A paddle turns in the grease reservoir of a pump, wiping its wall and feeding grease downward. Heights are from the spacer on which it sits.

- Shaft: 10 mm, with flats 7 mm apart, ending at 3.5 mm. An M6 stud above takes the washer and nut that must clamp the paddle.
- Rotation: 22 rpm, anticlockwise from above. In stiff grease the motor can put its full 8 N m into the paddle.
- Wiper: a rubber sleeve 221 mm long with a 4 x 20 mm slot. Its lip stands 5.3 mm out from the slot's middle and must press 0.3 mm into the wall of a 146 mm bore, from 14 to 235 mm high. Rising grease must not push it off.
- Grease must be pressed through a plate below, with holes at radii of 26 to 52 mm. The plate's highest point is at -1.5 mm.
- Headroom: 250 mm.
- -25 to 70 °C.
- 2,000 a year.

One flat blank can give an arm, an upright leg for the wiper and a pitched wing, so I laser-cut it from S355 and bend it twice, then zinc-plate it.

The leg's middle stands at 73 + 0.3 - 5.3 = 68 mm radius. It moves edge first, with its 20 mm width along the travel.

If the leg takes all 8 N m, the force is 8 / 0.068 = 118 N, about 122 mm above the arm. That twists the arm's 20 mm wide end with 14.4 N m: 14,400 / (0.29 × 20 × 4²) = 155 MPa, against about 205 MPa at yield. A 3 mm sheet would yield, and the nut could not clamp it, since the shaft ends at 3.5 mm.

Opposite the leg, a 40 mm wide wing rises 30° toward its leading edge, so it pushes grease down as it sweeps the holes. Its bend starts 4 mm outside the arm's edge.

The leg ends in a barb that tapers from 21.6 to 16 mm. The wiper slides on over it and stays there.

The model, in OpenSCAD:

```openscad
// Paddle.

$fn = 96;

SHAFT_D = 10;
FLATS = 7;
PADDLE_T = 4;
ARM_W = 24;
ARM_L = 58;
BEND_R = 8;
LEG_W = 20;
LEG_H = 235;
PADDLE_PLAY = 0.3;
WING_W = 40;
WING_L = 20;
WING_Y = -16;
WING_ANGLE = 30;
WIPER_R = 68;
BARB_W = LEG_W + 1.6;
BARB_TIP = LEG_W - 4;
BARB_L = 8;
BARB = [[0, -BARB_W / 2], [BARB_L, -BARB_TIP / 2], [BARB_L, BARB_TIP / 2], [0, BARB_W / 2]];
BEND_X = WIPER_R - PADDLE_T / 2 - BEND_R;
eps = 0.01;

// The arm, up to the start of its two bends.
module paddle_outline() {
    w = ARM_W / 2;
    x = BEND_X;
    wing_x = WING_W - ARM_L;
    polygon([
        [-ARM_L, WING_Y], [wing_x, WING_Y], [wing_x, -w], [w, -w], [x - w, -LEG_W / 2],
        [x, -LEG_W / 2], [x, LEG_W / 2], [x - w, LEG_W / 2], [w, w], [-ARM_L, w]
    ]);
}

// A bent flange of the paddle, leaving the origin along +x.
module flange(width, angle, length) {
    outer_r = BEND_R + PADDLE_T;
    steps = ceil($fn * angle / 360);
    run = length * [cos(angle), sin(angle)];
    outer = [for (i = [0:steps]) let (a = angle * i / steps) [outer_r * sin(a), outer_r - outer_r * cos(a)]];
    inner = [for (i = [steps:-1:0]) let (a = angle * i / steps) [BEND_R * sin(a), outer_r - BEND_R * cos(a)]];

    rotate([90, 0, 0])
        linear_extrude(width, center = true)
            polygon(concat(
                [[-eps, 0]], outer, [outer[steps] + run],
                [inner[0] + run], inner, [[-eps, PADDLE_T]]
            ));
}

union() {
    linear_extrude(PADDLE_T)
        difference() {
            paddle_outline();
            // fits the two flats of the shaft
            intersection() {
                circle(d = SHAFT_D + PADDLE_PLAY);
                square([ARM_W, FLATS + PADDLE_PLAY], center = true);
            }
        }

    translate([BEND_X, 0, 0])
        flange(LEG_W, 90, LEG_H - PADDLE_T - BEND_R + eps);

    // keeps the wiper on as the grease rises
    translate([WIPER_R, 0, LEG_H])
        rotate([0, -90, 0])
            linear_extrude(PADDLE_T, center = true)
                polygon(BARB);

    // presses the grease down
    translate([WING_W / 2 - ARM_L, WING_Y, 0])
        rotate([0, 0, -90])
            flange(WING_W, WING_ANGLE, WING_L);
}
```
